This part moves the water through a pool cleaning robot: 10 m³/h, straight up a tube.

Heights are from the pump motor's mounting face, on the motor's axis.
- Shaft: 8 mm, ending at 28 mm, with a flat (7 mm across) over the last 14 mm and an M4 thread in its end.
- Below, a fixed seal housing reaches 10.6 mm.
- Water enters from the sides, below 16 mm.
- Tube bore: 66.5 mm at 16 mm height, 66.2 mm at 28 mm, narrowing to 64.7 mm at the top. The owner must be able to pull the impeller out that way.
- Drive: 2,800 rpm, 0.18 N m, peak 0.25 N m, always clockwise seen from above.
- Chlorinated water with fine sand. Yearly need: 60,000.

The tube's narrow top sets the diameter: 64 mm still comes out, and leaves a little over 1 mm of tip clearance at the blades.

Four blades, 12 mm high along their middle, each wind through 64 degrees. Together they cover 256 of 360 degrees, so no blade hides another from above and the mould opens along the axis without slides. The hub has to allow that too: narrowing downward all the way, it would catch the upper half of the mould above the blades by up to 0.13 mm a side. Above each blade it therefore narrows upward, from 13.2 mm to 12.9 mm; below the blades and in the gaps between them it narrows downward, from 13.6 mm to 13.3 mm. The two meet in steps of up to 0.37 mm, whose sides lean by about 3 degrees or more, so that the halves of the mould shut on a slope. The blade tips follow a 64 mm cylinder: cut flat, each would be hollow by 0.18 mm midway between its upper and lower edges, and catch the mould too. The blades' lead of 67.5 mm would carry the water at 3.1 m/s without slip; 10 m³/h needs 0.8 m/s. Pitch is not the limit, but the delivered flow must be measured.

Across the blade the thickness goes from about 1.8 mm at the hub to 2.2 mm at the tip. Glass-filled PP keeps that stiff and takes up hardly any water.

The hub sits on the shaft's flat over 13 mm, where the peak torque presses with about 8 MPa. For that the flat in the bore runs parallel to the shaft, 3.01 mm from the axis: with draft it would leave a gap of 0.14 mm at the mouth, and only the few millimetres next to the end wall would bear, at several times that pressure. The round of the bore keeps its draft. The hub's 2.5 mm end wall lands on the shaft and takes one M4 screw.

CAD program (FreeCAD, mm):

```python
"""Impeller. Its axis is z, and the pump motor's mounting face lies at z = 184."""

import math
import FreeCAD as App
import Part
from FreeCAD import Vector

WALL = 2.5
DRAFT = 0.6
SLOPE = math.tan(math.radians(DRAFT))
HUB_D = 13
END_THREAD = 4
PUMP_FACE = 184
MOTOR_SHAFT_D = 8
MOTOR_FLAT = 7
MOTOR_SHAFT_L = 28
MOTOR_FLAT_L = 14
IMPELLER_D, IMPELLER_H, IMPELLER_BLADES, IMPELLER_TWIST = 64, 12, 4, 64

ORIGIN, AXIS = Vector(0, 0, 0), Vector(0, 0, 1)


def peg(d, z0, z1, draft=DRAFT):
    """A boss, pin or hole of diameter d at z0 that narrows by its draft on the way to z1."""
    long = abs(z1 - z0)
    narrow = d / 2 - long * math.tan(math.radians(draft))
    if z1 > z0:
        return Part.makeCone(d / 2, narrow, long, Vector(0, 0, z0))
    return Part.makeCone(narrow, d / 2, long, Vector(0, 0, z1))


def lead_in(d, z, way):
    """The chamfer at the mouth of a bore of diameter d; way is the direction into the bore."""
    return peg(d + 1.2, z - 0.1 * way, z + 0.9 * way, draft=45)


def flat_bore(z0, z1):
    """The seat on a motor shaft: its round is closest at its floor, and its flat runs parallel to the shaft's."""
    lean = (z1 - z0) * SLOPE
    flat = MOTOR_FLAT - MOTOR_SHAFT_D / 2 + 0.01
    beyond = Part.makeBox(10 - flat, 20, z1 - z0 + 2, Vector(flat, -10, z0 - 1))
    return peg(MOTOR_SHAFT_D + 0.02 + 2 * lean, z0, z1).cut(beyond)


IMPELLER_Z = PUMP_FACE + MOTOR_SHAFT_L  # the motor shaft's end
BLADE_FOOT = IMPELLER_Z - 11.5


def twisted(outline, z0, z1):
    """An outline at the blades' foot, carried along their helix from z0 to z1."""
    rate = IMPELLER_TWIST / IMPELLER_H
    profile = Part.makePolygon([Vector(x, y, z0) for x, y in outline + outline[:1]])
    profile.rotate(ORIGIN, AXIS, (z0 - BLADE_FOOT) * rate)
    spine = Part.Wire(Part.makeLine(Vector(0, 0, z0), Vector(0, 0, z1)))
    helix = Part.makeHelix(360 / rate, z1 - z0, 1)
    helix.translate(Vector(0, 0, z0))
    sweep = Part.BRepOffsetAPI.MakePipeShell(spine)
    sweep.setAuxiliarySpine(Part.Wire(helix.Edges), False, 0)
    sweep.add(profile)
    sweep.build()
    sweep.makeSolid()
    return sweep.shape()


def over_blade():
    """The room at the hub above one blade, which the upper half of the mould fills; its sides open upward."""
    foot, top = BLADE_FOOT - 0.5, BLADE_FOOT + IMPELLER_H + 0.5
    outline = [(-3.9, foot), (3.9, top), (4.1, top + 2.5), (-4.7, top + 2.5)]  # its sloping floor lies inside the blade's root
    face = Part.Face(Part.makePolygon([Vector(0, y, z) for y, z in outline + outline[:1]]))
    return face.extrude(Vector(10, 0, 0)).rotated(ORIGIN, AXIS, IMPELLER_TWIST / 2)


def make_impeller():
    r, start, top = IMPELLER_D / 2, IMPELLER_Z - MOTOR_FLAT_L + 0.5, BLADE_FOOT + IMPELLER_H
    # the wedge about the axis that one blade spans; rounds the blade's tip
    room = Part.makeCylinder(r, IMPELLER_H + 8, Vector(0, 0, BLADE_FOOT - 4), AXIS, IMPELLER_TWIST)
    blade = twisted([(6, -1), (r + 1, -3.5), (r + 1, 3.5), (6, 1)], BLADE_FOOT - 1.9, top + 1.9).common(room)
    core = peg(HUB_D + 0.2, start, top + 4).rotated(ORIGIN, AXIS, 180)  # the cone's seam faces away from the relief
    relief = over_blade().cut(core)  # above the blades the hub narrows upward

    angles = [360 / IMPELLER_BLADES * k for k in range(IMPELLER_BLADES)]
    impeller = peg(HUB_D + 0.6, IMPELLER_Z + WALL, start)
    impeller = impeller.cut([relief.rotated(ORIGIN, AXIS, angle) for angle in angles])
    impeller = impeller.fuse([blade.rotated(ORIGIN, AXIS, angle) for angle in angles]).removeSplitter()
    thread = Part.makeCylinder((END_THREAD + 0.4) / 2, IMPELLER_Z + 4 - start, Vector(0, 0, start))
    for bore in (flat_bore(start - 1, IMPELLER_Z), lead_in(MOTOR_SHAFT_D, start, 1), thread):
        impeller = impeller.cut(bore)
    return impeller.removeSplitter()


result = make_impeller()
Part.show(result)
```
